All vacuum and gas connections of a plasma chamber meet in its rear wall. Points are x/z in mm from the chamber's axis, seen from the door.

- The walls, 6061, form a square 305 inside and 330 outside. Their ends lie 1.5 behind this plate's inner face. Joints are permanent and vacuum tight.
- Pump pipe at 0/0: neck 28, bore 24. Gauge pipe at -105/0: neck 20, bore 16. Both are 6061.
- Inside each, a screen with holes over a 40 circle; three M4 on a 60 circle.
- O-ringed fittings: vent G 1/4 at -105/115; vacuum switch G 1/8 at -105/-90; temperature switch G 1/8 at 116/53.5.
- Gas at 105/128: outside, a block on M5 14 above and below; inside, a tube with M10 x 1, 8 deep.
- Earth, M5: 145/60.
- Air load 9.4 kN; oxygen plasma inside.
- 150 a year.

Every fitting needs thread depth, yet no blind hole may reach the vacuum. That decides the thickness. An M5 hole with 9.5 mm of thread is 13.2 mm deep at its drill point, so I use 16 mm plate, which leaves 2.8 mm. It is 6061, to weld to the walls and pipes, and it is milled.

Under vacuum it bows about 0.0443 x 0.101 x 305⁴ / (69,000 x 16³) = 0.14 mm, the ports ignored.

A raised middle, 304.8 mm square and 1.5 mm high, drops between the walls and centres the plate for welding. The rim around it is bevelled 6 mm for the outside welds.

Sockets 3 mm deep locate the two pipe necks. On the inside, each bore opens into a recess 40 mm across and 5 mm deep. Gas can then use all of the screen's holes, and not just those over the bore.

Spot faces of 21 and 26 mm give the fittings' O-rings a clean seat.

The part in build123d (millimetres):

```python
"""Chamber back."""

import math
from build123d import *

X, Y, Z = Vector(1, 0, 0), Vector(0, 1, 0), Vector(0, 0, 1)
ADD, CUT = Mode.ADD, Mode.SUBTRACT
STANDING = (Align.CENTER, Align.CENTER, Align.MIN)
PITCH = {3: 0.5, 4: 0.7, 5: 0.8, 6: 1, 8: 1.25}
G_8, G_4 = (9.73, 0.907), (13.16, 1.337)  # ISO 228 G 1/8 and G 1/4: diameter and pitch
AXIS_Z = 217
PLATE = 16
ROOM = 305
WALL = 12.5
REBATE = 1.5
REBATE_PLAY = 0.2
WELD_BEVEL = 6  # at 45 degrees, for the outside welds that keep the corners from opening
SHELL = ROOM + 2 * WALL
FLOOR_Z = AXIS_Z - ROOM / 2
PLATE_THREADED = 9.5
PORT_X, PORT_HIGH, PORT_LOW = 105, 128, -90  # gas right; vent, gauge and switch left
VENT_HIGH = 115  # low enough for the vent valve's coil to swing clear of the cabinet's sheet above the chamber when it is unscrewed
STUB_XS = {25: 0, 16: -PORT_X}  # pump and gauge, by KF size
PLENUM_D = 40
PLENUM_DEEP = 5
PORT_SCREEN_CIRCLE = 60
PORT_THREADED, PORT_FACES, PORT_SINK = 13, {G_8: 21, G_4: 26}, 0.5  # spot faces for the fittings' O-rings
LANCE_THREAD = (10, 1)
LANCE_DEEP = 8
SHELF_T = 3
STACK_BASE_T = 8
SPACER_H = 35
CAP_H = 10
RAIL_H = 12
LOW_SHELF_Z = FLOOR_Z + STACK_BASE_T + SPACER_H
RAIL_Z = LOW_SHELF_Z + SHELF_T + 2 * SPACER_H
TOP_SHELF_Z = RAIL_Z + RAIL_H + 2 * SPACER_H
STACK_TOP = TOP_SHELF_Z + SHELF_T + CAP_H
PROBE_X = 116
PROBE_Z = STACK_TOP - CAP_H / 2 - AXIS_Z
KF = {16: (30, 17.2, 20, 16), 25: (40, 26.2, 28, 24)}  # ISO 2861: outside, recess, neck, bore
STUB_SPIGOT = 3
MANIFOLD_BOLTS = 28
GAS_WAY_D = 4
CHAMBER_BOND = (145, 60)


def at(point, way=Z, across=None):
    """A place whose z lies along way, and whose x along across."""
    return Location(Plane(origin=point, x_dir=across or (Y if abs(way.X) > 0.9 else X), z_dir=way))


def circle_of(d, start, count=4):
    return [(d / 2 * math.cos(a), d / 2 * math.sin(a)) for a in (math.radians(start + k * 360 / count) for k in range(count))]


def upright(points, y, x=0, z=0):
    """Points (x, z) at one depth."""
    return [(x + u, y, z + v) for u, v in points]


def block(xs, ys, zs, mode=ADD):
    with Locations(tuple(sum(v) / 2 for v in (xs, ys, zs))):
        Box(*(abs(v[1] - v[0]) for v in (xs, ys, zs)), mode=mode)


def span(size, middle=0):
    return middle - size / 2, middle + size / 2


def rods(d, places, way, length, mode=ADD):
    with Locations(*(at(p, way) for p in places)):
        Cylinder(d / 2, length, align=STANDING, mode=mode)


def holes(d, places, way, depth):
    rods(d, places, way, depth, CUT)


def drilled(d, places, way, depth):
    """Blind holes that end in the drill's point."""
    holes(d, places, way, depth)
    with Locations(*(at(Vector(p) + way * depth, way) for p in places)):
        Cone(d / 2, 0, 0.3 * d, align=STANDING, mode=CUT)


def core_size(d, pitch=None):
    return round(d - (pitch or PITCH[d]), 1)


def tapped(d, places, way, depth, pitch=None):
    """Blind threads, drilled three pitches deeper."""
    drilled(core_size(d, pitch), places, way, depth + 3 * (pitch or PITCH[d]))
    holes(d, places, way, depth)


PORT_SCREEN_SCREWS = circle_of(PORT_SCREEN_CIRCLE, 30, 3)

with BuildPart() as plate:
    block(span(SHELL), (REBATE - PLATE, 0), span(SHELL))
    chamfer(plate.faces().sort_by(Axis.Y)[0].edges(), WELD_BEVEL)
    block(span(ROOM - REBATE_PLAY), (-PLATE, 0), span(ROOM - REBATE_PLAY))
    for size, x in STUB_XS.items():
        holes(KF[size][2], [(x, 0, 0)], -Y, STUB_SPIGOT)
        holes(KF[size][3], [(x, 0, 0)], -Y, PLATE)
        holes(PLENUM_D, [(x, -PLATE, 0)], Y, PLENUM_DEEP)
        tapped(4, upright(PORT_SCREEN_SCREWS, -PLATE, x), Y, PLATE_THREADED)
    for thread, x, z in ((G_4, -PORT_X, VENT_HIGH), (G_8, -PORT_X, PORT_LOW), (G_8, PROBE_X, PROBE_Z)):  # vent valve G 1/4, vacuum and temperature switch G 1/8
        holes(PORT_FACES[thread], [(x, 0, z)], -Y, PORT_SINK)
        holes(thread[0], [(x, 0, z)], -Y, PORT_THREADED)
        holes(core_size(*thread), [(x, 0, z)], -Y, PLATE)
    holes(GAS_WAY_D, [(PORT_X, 0, PORT_HIGH)], -Y, PLATE)
    tapped(LANCE_THREAD[0], [(PORT_X, -PLATE, PORT_HIGH)], Y, LANCE_DEEP + 1.5, LANCE_THREAD[1])
    tapped(5, upright([(PORT_X, z) for z in span(MANIFOLD_BOLTS, PORT_HIGH)] + [CHAMBER_BOND], 0), -Y, PLATE_THREADED)

result = plate.part
```
